The lid closes a glass vacuum tank and carries 24 steel ports; at 68 kPa the air presses on it with 1.6 kN, it is lifted off by hand at every tube change, and 500 are made a year. Water, ethanol, methanol and acetonitrile are drawn through the ports, and their drops and vapour reach the lid. The tank's rim is 282 x 102 mm outside with 14 mm corners, 7 mm inside, and walls 14 mm thick, strays by 1 per cent, and seals on a foam ring 5 mm thick that the vacuum squeezes to 3.5. Centred on the rim, the ports stand in two rows of twelve, 35 mm apart at 20 mm pitch, each with an M6 shank 18 mm long below its seat, a 6 x 1.5 mm O-ring under its 13 mm hexagon, and a 10 mm nut, 7 mm high, bearing 10 mm below the seat; four 10 mm legs on M5 studs, 10 mm deep in the lid, hang at x ±149, y ±51 mm.

PP stands the solvents; plate 18 mm thick, milled on both faces, lies flat on the rim without a large mould.

The groove is 7 mm deep and 17 wide, which gives the rim 1.5 mm of play a side. With the foam squeezed, the rim stands 3.5 mm inside it, so its walls centre the lid.

Two channels, 17 mm wide and 8 deep, sink the nuts and leave 10 mm under the ports. That is the weak section. Across an 88 mm span the moment there is 0.068 / 2 x (44² - 17.5²) = 55 N mm per mm; with the holes taken out this gives about 5.4 MPa, well below PP's yield near 30.

Each O-ring sits in a recess 1.2 mm deep, a 20 per cent squeeze. The ends are 122 mm wide to carry the legs, and the middle is waisted to 112. The stud holes stop 5 mm short of the top, which keeps it closed to spills; they lie outside the foam ring, so they cannot leak air into the tank.

The model, in CadQuery:

```python
"""Lid."""

import cadquery as cq

COLUMNS, PITCH, ROW_GAP = 12, 20, 35
EDGE = 1  # chamfer round the top and bottom faces
GLASS_PLAY = 1.5
CHAMBER_L = 282
CHAMBER_W = 102
CHAMBER_R = 14
WALL = 14
ROOM_R = 7
LID_L, LID_W, LID_T, LID_R = 316, 122, 18, 8
WAIST_W, WAIST_L, WAIST_RAMP, WAIST_R = 112, 188, 10, 12
GROOVE_DEPTH = 7  # holds the gasket and centres the lid on the rim
CHANNEL_W, CHANNEL_DEPTH = 17, 8  # hides the nuts
PORT_HOLE, GLAND_D, GLAND_DEPTH = 6.2, 10, 1.2
LEG_X = 149
LEG_Y = 51
STUD_D = 5
STUD_PITCH = 0.8
STUD_TAP = 11.5
STUD_DRILL = 13
GRID = [((i - (COLUMNS - 1) / 2) * PITCH, side * ROW_GAP / 2) for side in (-1, 1) for i in range(COLUMNS)]
LEGS = [(i * LEG_X, j * LEG_Y) for j in (-1, 1) for i in (-1, 1)]


def tapped(points, d, pitch, tap, drill):
    """Blind tapped holes from z = 0 up."""
    thread = cq.Workplane("XY").pushPoints(points).circle(d / 2).extrude(tap)
    core = cq.Workplane("XY").pushPoints(points).circle((d - pitch) / 2).extrude(drill)
    return thread.union(core)


def rim_outline(grow):
    """The chamber's outside at the rim, grown all round."""
    return (
        cq.Sketch()
        .rect(CHAMBER_L + 2 * grow, CHAMBER_W + 2 * grow)
        .vertices()
        .fillet(CHAMBER_R + grow)
        .reset()
    )


def room_outline(grow):
    """The chamber's inside at the rim, grown all round."""
    return (
        cq.Sketch()
        .rect(CHAMBER_L + 2 * (grow - WALL), CHAMBER_W + 2 * (grow - WALL))
        .vertices()
        .fillet(ROOM_R + grow)
        .reset()
    )


def rim_band(grow, depth):
    """The rim's face, wider by grow on each side, as a ring of the given depth."""
    outside = cq.Workplane("XY").placeSketch(rim_outline(grow)).extrude(depth)
    inside = cq.Workplane("XY").placeSketch(room_outline(-grow)).extrude(depth)
    return outside.cut(inside)


ear = WAIST_L / 2 + WAIST_RAMP
waist = (
    cq.Workplane("XY")
    .polyline([(-WAIST_L / 2, WAIST_W / 2), (WAIST_L / 2, WAIST_W / 2), (ear, LID_W / 2), (-ear, LID_W / 2)])
    .close()
    .extrude(LID_T)
)

lid = (
    cq.Workplane("XY")
    .box(LID_L, LID_W, LID_T, centered=(True, True, False))
    .edges("|Z")
    .fillet(LID_R)
    .cut(waist)
    .cut(waist.mirror("XZ"))
    .edges("|Z")
    .filter(lambda e: abs(e.Center().x) < ear + 1)
    .fillet(WAIST_R)
    .faces("<Z or >Z")
    .edges()
    .chamfer(EDGE)
)

lid = lid.cut(rim_band(GLASS_PLAY, GROOVE_DEPTH))

channels = (
    cq.Workplane("XY")
    .pushPoints([(0, -ROW_GAP / 2), (0, ROW_GAP / 2)])
    .slot2D((COLUMNS - 1) * PITCH + CHANNEL_W, CHANNEL_W)
    .extrude(CHANNEL_DEPTH)
)
lid = lid.cut(channels)

lid = (
    lid.faces(">Z")
    .workplane(origin=(0, 0, LID_T))
    .pushPoints(GRID)
    .cboreHole(PORT_HOLE, GLAND_D, GLAND_DEPTH)
)

lid = lid.cut(tapped(LEGS, STUD_D, STUD_PITCH, STUD_TAP, STUD_DRILL))

result = lid
```
